A robot arm in a peroxide-gassed chamber needs the housing that joins its vertical first axis to its level second axis; 12 are made a year. Measured from the second axis and its drive's output face, the drive has a 110 mm ring that ends 45 mm behind that face and is held by six M5 screws on a 99 mm circle, an 84 mm body behind it, and electronics that end 103 mm back, with cables that need 14 mm behind them to turn, where a round cover, hollow for the cables, with a 7 mm spigot and three M3 screws on 106 mm closes the housing. The upper arm turns in front of the housing and reaches to 2 mm behind the output face, and a 110 × 5 mm shaft seal is pressed in ahead of the ring, from 3 mm behind that face. The first axis lies 92 mm behind the output face and ends 68 mm below the second in a 90 mm collar with a 30 × 2 mm boss, four M5 screws and two 5 mm dowels, 5 mm high, all on 76 mm, and either axis can pass 204 N m.

Two axes at right angles must stay true to each other, so I mill the housing from one block of 6061 and paint it against peroxide. The body is a 130 mm round that runs down into a flat foot. That leaves 10 mm of wall round the drive's ring. The front stands at 3 mm, flush with the seal and 1 mm clear of the upper arm.

Behind the ring the bore steps down to 85 mm. The step is the seat for the six screws. The back stands at 132 mm, so that the cover's 7 mm spigot ends 22 mm behind the electronics and leaves the cables 8 mm more than they need.

The foot has a 30 mm recess for the collar's boss and a 20 mm way that brings the cable up into the drive's bore. The dowel holes are 5.02 mm, so that the housing slips on. If the dowels carry the whole torque, each takes 204 / 0.076 = 2.7 kN, which is 107 MPa over 5 × 5 mm. Outer rims are rounded by 8 mm for wiping.

That rounding, and not the cables, sets the back. The cables need only 124 mm, but there the foot's flat ends 24 mm behind the first axis, and the two rear collar screws sit 26.9 mm behind it, so their holes open in the rounding, where the joint gapes by up to 2 mm. At 132 mm the flat ends 32 mm behind the axis, which leaves 2.6 mm of it behind these holes.

CAD program (CadQuery, mm):

```python
"""Shoulder. The second axis is Z, with the drive's output face at z = 0; +Y points down, to the foot."""

import math
import cadquery as cq

LEAD_IN = 0.5


def circle(pcd, count, start=0):
    return [(pcd / 2 * math.cos(math.radians(start + 360 * k / count)), pcd / 2 * math.sin(math.radians(start + 360 * k / count))) for k in range(count)]


class LARGE:
    ring = 110
    thick = 26
    can = 84
    ring_m = 5
    ring_pcd = 99
    count = 6
    dowel = 5
    shell = 130
    edge = 8


MOUTH = -3
RING_FRONT = -9
SHIELD_T = 6
FLANGE_T = 4
DOWEL_L = 10


def ring_back(s):
    return RING_FRONT - s.thick


def seat_level(s):
    return ring_back(s) - SHIELD_T - FLANGE_T


def can_room(s):
    return s.can + 1


def ring_holes(s):
    return circle(s.ring_pcd, s.count, 180 / s.count)


def cover_holes(s):
    return circle(s.shell - 2 * s.edge - 8, 3, 60)


COLLAR_PCD = 76
COLLAR_DOWELS = circle(COLLAR_PCD, 2)
KEY_DOWEL = (LARGE.dowel, DOWEL_L)
SHOULDER_DOWEL_HOLE = KEY_DOWEL[0] + 0.02
SHOULDER_OUT, SHOULDER_BACK, SHOULDER_FOOT = 92, -132, 68  # the back's rounding starts behind the collar's rear screws
FOOT_RADIUS = 20

CENTRE = [(0, 0)]


def cartridge_room(s, back):
    """The stepped bore that takes a cartridge, down to z = back."""
    r, seat = s.ring / 2, seat_level(s)
    section = [(0, MOUTH), (r + LEAD_IN, MOUTH), (r, MOUTH - LEAD_IN), (r, seat), (can_room(s) / 2, seat), (can_room(s) / 2, back), (0, back)]
    return cq.Workplane("XZ").polyline(section).close().revolve(360, (0, 0, 0), (0, 1, 0))


SHOULDER_BASE = cq.Workplane("XZ", origin=(0, SHOULDER_FOOT, -SHOULDER_OUT))  # on axis 1, pointing up into the shoulder
SEAT = cq.Workplane("XY", origin=(0, 0, seat_level(LARGE)))
BACK = cq.Workplane("XY", origin=(0, 0, SHOULDER_BACK))

r = LARGE.shell / 2
shoulder = (
    cq.Workplane("XY", origin=(0, 0, SHOULDER_BACK))
    .moveTo(-r, 0)
    .threePointArc((0, -r), (r, 0))
    .lineTo(r, SHOULDER_FOOT - FOOT_RADIUS)
    .tangentArcPoint((r - FOOT_RADIUS, SHOULDER_FOOT), relative=False)
    .lineTo(-r + FOOT_RADIUS, SHOULDER_FOOT)
    .tangentArcPoint((-r, SHOULDER_FOOT - FOOT_RADIUS), relative=False)
    .close()
    .extrude(MOUTH - SHOULDER_BACK)
    .faces("|Z")
    .edges()
    .fillet(LARGE.edge)
    .cut(cartridge_room(LARGE, SHOULDER_BACK))
)

# Tapped holes for the cartridge's ring and for the round cover
shoulder = (
    shoulder
    .copyWorkplane(SEAT).pushPoints(ring_holes(LARGE)).circle(LARGE.ring_m / 2).cutBlind(-2 * LARGE.ring_m - 3)
    .copyWorkplane(BACK).pushPoints(cover_holes(LARGE)).circle(3 / 2).cutBlind(9)
)

# The foot: central bore, collar screws and dowels
shoulder = (
    shoulder
    .copyWorkplane(SHOULDER_BASE).pushPoints(CENTRE).circle(30 / 2).cutBlind(3)
    .copyWorkplane(SHOULDER_BASE).pushPoints(CENTRE).circle(20 / 2).cutBlind(SHOULDER_FOOT - 30)
    .copyWorkplane(SHOULDER_BASE).pushPoints(circle(COLLAR_PCD, 4, 45)).circle(5 / 2).cutBlind(15)
    .copyWorkplane(SHOULDER_BASE).pushPoints(COLLAR_DOWELS).circle(SHOULDER_DOWEL_HOLE / 2).cutBlind(KEY_DOWEL[1] / 2 + 1)
)

result = shoulder
```
